Design a holder for a small photoelectric sensor on the end of a pallet shuttle, where it reads position marks on the rack below.

Datum: the upright face that the holder stands on, x from its middle, z above the rail. Two M4 screws enter that face at x ±10, z 68. The sensor is 32 mm wide, 12 high and 22 deep; a cap at its back stands out 4 mm further and 1.5 mm higher, and its plug leaves on the right, 0.5 mm above the underside. Its underside must lie at z 48, its middle 23 mm in front of the face. It has M3 threads in the underside at x ±10, in line with its middle. It looks straight down through an 8 mm window, 26 mm in front of the face. It weighs about 25 g; the shuttle brakes at 1 m/s² loaded, harder when empty, and rolls over rail joints. Keep within 45 mm of the face. On the right another sensor's bracket stands on the same face, with its edge at x 18 from z 74 up. Two go on each shuttle, so 240 a year.

With 25 g to hold, an angle of 2 mm aluminium 5052 is stiff enough. It is laser-cut and bent once, then powder-coated.

The upright leg stands on the face and reaches up to z 75, past the two M4 screws. The shelf's top lies at z 48, directly under the sensor, and runs 36 mm out. The sensor's front is at 34 mm, so the shelf protects its lower edge. The width of 36 mm leaves 2 mm beside the sensor on each side.

The sensor is screwed on from below through two 3.4 mm holes. Between them, 26 mm out, a 10 mm hole lets it look down; that is 1 mm more than its window all round. The shelf's front corners are rounded to 4 mm, as they stick out where hands reach. The leg's upper corners are rounded to 4 mm as well. Left square, the right one would touch the next bracket from z 74 to 75, with no room for paint or cutting tolerance; the rounding leaves a gap of 1 mm.

The part in build123d (millimetres):

```python
"""Reader bracket. Here y is the height above the rail (z in the brief), and z runs out from the face."""

from functools import cache
from build123d import *

CLEAR = {3: 3.4, 4: 4.5, 5: 5.5, 6: 6.6, 8: 9, 10: 11}
SIDES = (1, -1)
SHELF_T = 2
READER_BRACKET_SCREWS = [(-10, 68), (10, 68)]
READER_Z = 48
READER_D = 23
READER_SCREW = 10
READER_LENS_D = 8
READER_LENS_Z = 3
DOWN = (Align.CENTER, Align.CENTER, Align.MAX)
Y = Vector(0, 1, 0)
Z = Vector(0, 0, 1)
CUT = Mode.SUBTRACT


def on(origin, normal, across=None):
    """A place whose z stands on a face, with its x along `across`."""
    return Location(Plane(origin, x_dir=across, z_dir=normal))


def level(points, z):
    return [(x, y, z) for x, y in points]


def folded(points, t, r, plane):
    """The section of a bent sheet from the corners of its outside; the metal lies to the right of their run."""
    outer = [Vector(p) for p in points]
    normals = [(b - a).normalized().cross(Z) for a, b in zip(outer, outer[1:])]
    inner = [p + (m + n) * (t / (1 + m.dot(n))) for p, m, n in zip(outer, normals[:1] + normals, normals + normals[-1:])]
    with BuildSketch(plane) as sketch:
        Polygon(*outer, *reversed(inner), align=None)
        for corners, radius in ((outer, r + t), (inner, r)):
            fillet([v for v in sketch.vertices() if any((Vector(v) - p).length < 1e-6 for p in corners[1:-1])], radius)
    return sketch.sketch


def bores(d, depth, places):
    with Locations(*places):
        Cylinder(d / 2, depth, align=DOWN, mode=CUT)


def pair(at, du=0, dv=0):
    return [(at[0] + k * du, at[1] + k * dv) for k in SIDES]


READER_SHELF_HOLES = [on((x, READER_Z, READER_D), Y) for x, _ in pair((0, 0), du=READER_SCREW)]


@cache
def make_reader_bracket():
    with BuildPart() as part:
        extrude(folded([(75, 0), (READER_Z - SHELF_T, 0), (READER_Z - SHELF_T, 36)], SHELF_T, 2, Plane.YZ), 18, both=True)
        fillet(part.edges().filter_by(Axis.Y).group_by(Axis.Z)[-1], 4)
        fillet(part.edges().filter_by(Axis.Z).group_by(Axis.Y)[-1], 4)  # clears the next bracket by 1 mm
        bores(CLEAR[4], SHELF_T, level(READER_BRACKET_SCREWS, SHELF_T))
        bores(CLEAR[3], SHELF_T, READER_SHELF_HOLES)
        bores(READER_LENS_D + 2, SHELF_T, [on((0, READER_Z, READER_D + READER_LENS_Z), Y)])  # the sensor looks down through it
    return part.part


result = make_reader_bracket()
```
